When a visitor pushes a guide robot backward, two small rollers behind it must catch it. This part carries them. Positions are from the robot's centre and the floor.

- It hangs under a 6 mm steel plate, underside 75 mm up. M4 threads lie 10 mm to each side, 144 and 168 mm back; two 4 mm dowels stand on the centre line at the same distances.
- Roller axles: 218 mm back, 18 mm up, each roller centred 29 mm to its side. Their screws are M4.
- A cover's floor lies 49 to 52 mm up. Its opening is 56 mm wide, from 133 to 200 mm back.
- A floor sensor 37 mm wide hangs on the centre line, 190 mm back, and must see past.
- Nothing may reach further back than 234 mm.
- Load: 180 N up on each roller.
- 300 a year, indoors.

The sensor occupies the middle and the rollers stand outside it, so the natural shape is a channel: a web under the plate and a leg down each side. I cut it from 3 mm mild steel, bend it twice and zinc plate it. At 50 mm outside width it clears the cover's opening by 3 mm a side, and leaves 44 mm between the legs for the 37 mm sensor.

The legs slope back under the cover to eyes that end 227 mm back and 9 mm above the floor. Below the web a leg is about 23 mm wide, and the 180 N act 48 mm behind that section: 8.6 N m in the leg's own plane, or 33 MPa. The roller stands 5.5 mm outside the leg's middle plane; that 1.0 N m adds at most 29. Yield is 235.

The web is 40 mm long. Prying about its rear edge, 360 N × 42 / 32 puts about 240 N in each front M4 screw. The dowel holes are 4.3 mm, so the part drops on to both dowels without binding.

The part in CadQuery (millimetres):

```python
"""Outrigger. A channel under the base plate. Its legs reach down through the tray and back, on both sides of the drop sensor, and carry the anti-tip rollers.."""

import cadquery as cq

BUMPER_R = 234.5
ROLLER_Y = 218
ROLLER_GAP = 6
ROLLER_D = 24
OUTRIGGER_HALF, OUTRIGGER_T, OUTRIGGER_Y, OUTRIGGER_WEB, OUTRIGGER_KNEE, OUTRIGGER_EYE, OUTRIGGER_GRID = 25, 3, 156, 40, 15, 9, (20, 24)
OUTRIGGER_PLAY = 0.3
DOWEL_D = 4
PLATE_Z = 75

ROLLER_AXLE = (ROLLER_Y, ROLLER_GAP + ROLLER_D / 2)  # y, z

t, eye, (y, z) = OUTRIGGER_T, OUTRIGGER_EYE, ROLLER_AXLE
knee = PLATE_Z - OUTRIGGER_KNEE
front, back = OUTRIGGER_Y - OUTRIGGER_WEB / 2, OUTRIGGER_Y + OUTRIGGER_WEB / 2

# side outline, rounded at the knees and around the roller eye
leg = (
    cq.Workplane("YZ")
    .polyline([(front, PLATE_Z), (front, knee), (y - eye, z - eye), (y + eye, z - eye), (y + eye, z + eye), (back, knee), (back, PLATE_Z)])
    .close()
    .extrude(OUTRIGGER_HALF, both=True)
    .edges("|X").filter(lambda e: abs(e.Center().z - knee) < 0.1).fillet(5)
    .edges("|X").filter(lambda e: e.Center().z < z + eye + 0.1).fillet(8)
)

# bent sheet channel, inside radius t
inside = (
    cq.Workplane("XY")
    .box(2 * (OUTRIGGER_HALF - t), BUMPER_R, PLATE_Z - t, centered=(True, False, False))
    .edges("|Y and >Z").fillet(t)
)
channel = (
    cq.Workplane("XY")
    .box(2 * OUTRIGGER_HALF, BUMPER_R, PLATE_Z, centered=(True, False, False))
    .edges("|Y and >Z").fillet(2 * t)
    .cut(inside)
)

top = cq.Workplane("XY", origin=(0, OUTRIGGER_Y, PLATE_Z))
axle = cq.Workplane("YZ", origin=(OUTRIGGER_HALF, y, z))
outrigger = (
    channel.intersect(leg)
    # screws
    .copyWorkplane(top).rarray(*OUTRIGGER_GRID, 2, 2).hole(4.5, t)
    # dowels
    .copyWorkplane(top).rarray(1, OUTRIGGER_GRID[1], 1, 2).hole(DOWEL_D + OUTRIGGER_PLAY, t)
    # roller axle
    .copyWorkplane(axle).pushPoints([(0, 0)]).hole(4.2, 2 * OUTRIGGER_HALF)
)

result = outrigger
```
